The pilot of a one-seat aircraft looks out through this part. It wraps round the nose to both sides in one piece, without a post in the middle.

- Surface: flush with the cabin's. Nose at x −1194, −994 and −712 mm at heights of 1157, 1511 and 1844; half widths there 423, 422 and 364.
- Opening, port half, seen from the port bow and 18° from above, with the picture's horizontal axis running aft and 35° outboard: 24 mm inside the corners (−1300, 925), (−700, 750, R900), (−315, 815, R280), (−80, 1625, R210), (−700, 1920), (−1300, 1920). Origin on the ground under the hub; starboard mirrored.
- An outer frame covers the joint and reaches 62 mm inside those corners. Nothing supports the screen from inside.
- Air at up to 20 m/s, spray, birds; it must not splinter.
- Number needed: 20 a year.

It must not splinter in front of the pilot's face, so it is polycarbonate rather than acrylic. At 20 m/s the air's pressure is only about 245 Pa, and the double curve stiffens the sheet; 2.6 mm is the chosen thickness after forming. Resistance to a bird has to be tested.

The screen is vacuum formed in one piece. It is pulled along a line 34° above straight ahead. Both sides still face slightly forward at their rear edges, so seen along that line the whole screen has draft and leaves the mould freely. The screen has about 1.5 times the area of its outline seen along that line (1.14 m² against 0.77 m²), and the sheet thins as it stretches: a mean of 2.6 mm takes at least 2.6 × 1.5 = 3.9 mm. The waste round the outline is drawn too and thins it further, so it is formed from 5 mm sheet. A male mould thins the sides most and a female one the middle, so the thickness has to be measured all over on the first screen.

The edge is cut 2 mm inside the skin's opening all round, which leaves room for the plastics to expand. The two side outlines are defined from different directions, so each side's edge is trimmed in a set-up of its own. There are no holes: the outer frame laps the edge by 36 mm and is glued to it, so no screw can start a crack.

The model, in CadQuery:

```python
"""Windscreen. Built looking along its pull; it lies in the panels' opening, under the frame."""

import math
import cadquery as cq

CABIN = ((680, -930, 615, 240, 0.11, 0.03, 0), (720, -1090, 665, 315, 0.11, 0.03, 0), (830, -1205, 710, 365, 0.1, 0.03, 0), (985, -1240, 770, 405, 0.1, 0.03, 0),
         (1155, -1205, 795, 425, 0.1, 0.03, 0), (1335, -1105, 800, 430, 0.1, 0.02, 0), (1510, -1000, 775, 425, 0.1, 0.01, 0), (1690, -860, 730, 400, 0.1, 0, 0),
         (1850, -710, 665, 365, 0.1, 0, 0), (1975, -570, 590, 325, 0.1, 0, 0), (2050, -430, 480, 285, 0.06, 0, 0), (2110, -390, 400, 275, 0.03, 0, 0), (2185, -425, 425, 325, 0.02, 0, 0))
DOOR_GAP = 4
QUARTER_TURN, QUARTER_TILT = 35, 18  # the windscreen's edges are drawn as seen from the port bow
SCREEN = ((-1300, 925, 0), (-700, 750, 900), (-315, 815, 280), (-80, 1625, 210), (-700, 1920, 0), (-1300, 1920, 0))
SCREEN_T = 2.6
SCREEN_LAP = 24
SCREEN_PULL = 34


def cos(angle):
    return math.cos(math.radians(angle))


def sin(angle):
    return math.sin(math.radians(angle))


def rounded(corners, grow):
    """The outline inside corners (x, y, radius), grown all round. The first corner is sharp."""
    points = [cq.Vector(x, y, 0) for x, y, _ in corners]
    outline = cq.Workplane("XY").moveTo(*corners[0][:2])
    for k in range(1, len(corners)):
        p, radius = points[k], corners[k][2]
        if not radius:
            outline = outline.lineTo(p.x, p.y)
            continue
        a, b = (points[k - 1] - p).normalized(), (points[(k + 1) % len(points)] - p).normalized()
        half = a.getAngle(b) / 2
        leg = radius / math.tan(half)
        start, end = p + a * leg, p + b * leg
        middle = p + (a + b).normalized() * (radius / math.sin(half) - radius)
        outline = outline.lineTo(start.x, start.y).threePointArc((middle.x, middle.y), (end.x, end.y))
    return outline.close().offset2D(grow)


def blend(rows, v):
    """The row at v, 0 to 1, on the cubic B-spline that the rows steer."""
    rows = [[2 * a - b for a, b in zip(*rows[:2])], *rows, [2 * b - a for a, b in zip(*rows[-2:])]]
    k = max(0, min(int(v * (len(rows) - 3)), len(rows) - 4))
    t = v * (len(rows) - 3) - k
    weights = ((1 - t) ** 3, 3 * t**3 - 6 * t * t + 4, -3 * t**3 + 3 * t * t + 3 * t + 1, t**3)
    return [sum(w * value for w, value in zip(weights, column)) / 6 for column in zip(*rows[k:k + 4])]


def skin_point(rows, u, v):
    """The point of a shell at u, 0 to 1 round it from the tail, and v, 0 to 1 from its first row to its last."""
    z, nose, tail, half, full, flare, rake = blend(rows, v)
    c, s = cos(360 * u), sin(360 * u)
    r = 1 + full * (2 * c * s) ** 2
    x = (nose + tail) / 2 + (tail - nose) / 2 * r * c
    return cq.Vector(x, half * r * s * (1 + flare * r * c), z + rake * x)


def sunk_point(rows, u, v, depth):
    """The point so deep under the skin. Open rims stay in their plane."""
    p, step = skin_point(rows, u, v), 1e-4
    along, up = skin_point(rows, u + step, v) - p, skin_point(rows, u, v + step) - p
    q = p - along.cross(up).normalized() * depth
    rim = max(0, min(v, 1 - v))
    return q + up * ((p.z - q.z) / up.z * (1 - 12 * rim) ** 3) if rim < 1 / 12 else q


def hull(rows, depth=0, patches=8, spans=7):
    """The solid that lies so deep under the skin of these rows."""
    sections, count, levels = [], patches * spans, 2 * len(rows) + 11
    for level in range(levels):
        ring = [sunk_point(rows, (k + spans / 2) / count, level / (levels - 1), depth) for k in range(count)]

        def way(k):
            return ((ring[(k + 1) % count] - ring[k - 1]) * 8 - ring[(k + 2) % count] + ring[k - 2]) * (1 / 12)

        def patch(k, pace):
            return cq.Edge.makeSpline(
                [ring[(k + i) % count] for i in range(spans + 1)],
                tangents=[way(k) * (1 / pace), way((k + spans) % count) * (1 / pace)],
                parameters=[i * pace for i in range(spans + 1)],
                scale=False,
            )

        sections.append(cq.Wire.assembleEdges([patch(k * spans, 1 + k % 2) for k in range(patches)]))
    return cq.Workplane(obj=cq.Solid.makeLoft(sections))


def shell(rows, outer, inner, limit):
    """The layer between two depths under the skin, as far as it lies inside the limit."""
    return hull(rows, outer).intersect(limit).cut(hull(rows, inner))


QUARTER = cq.Plane(
    origin=(0, 0, 0),
    xDir=(cos(QUARTER_TURN), -sin(QUARTER_TURN), 0),
    normal=(-sin(QUARTER_TURN) * cos(QUARTER_TILT), -cos(QUARTER_TURN) * cos(QUARTER_TILT), sin(QUARTER_TILT)),
)
AHEAD = cq.Plane(origin=(0, 0, 0), xDir=(0, -1, 0), normal=(-cos(SCREEN_PULL), 0, sin(SCREEN_PULL)))
FAR = 3000


def from_bow(grow):
    prism = rounded(SCREEN, grow).extrude(1800 - 500).translate((0, 0, 500))
    return cq.Workplane(obj=prism.val().moved(cq.Location(QUARTER)))


port = cq.Workplane("XY").box(2 * FAR, FAR, FAR, centered=(True, False, False)).translate((0, -FAR, 0))
opening = from_bow(-SCREEN_LAP - DOOR_GAP / 2).intersect(port)
opening = opening.union(opening.mirror("XZ"))
screen = shell(CABIN, 0, SCREEN_T, opening)

result = cq.Workplane(obj=screen.val().moved(cq.Location(AHEAD).inverse))
```
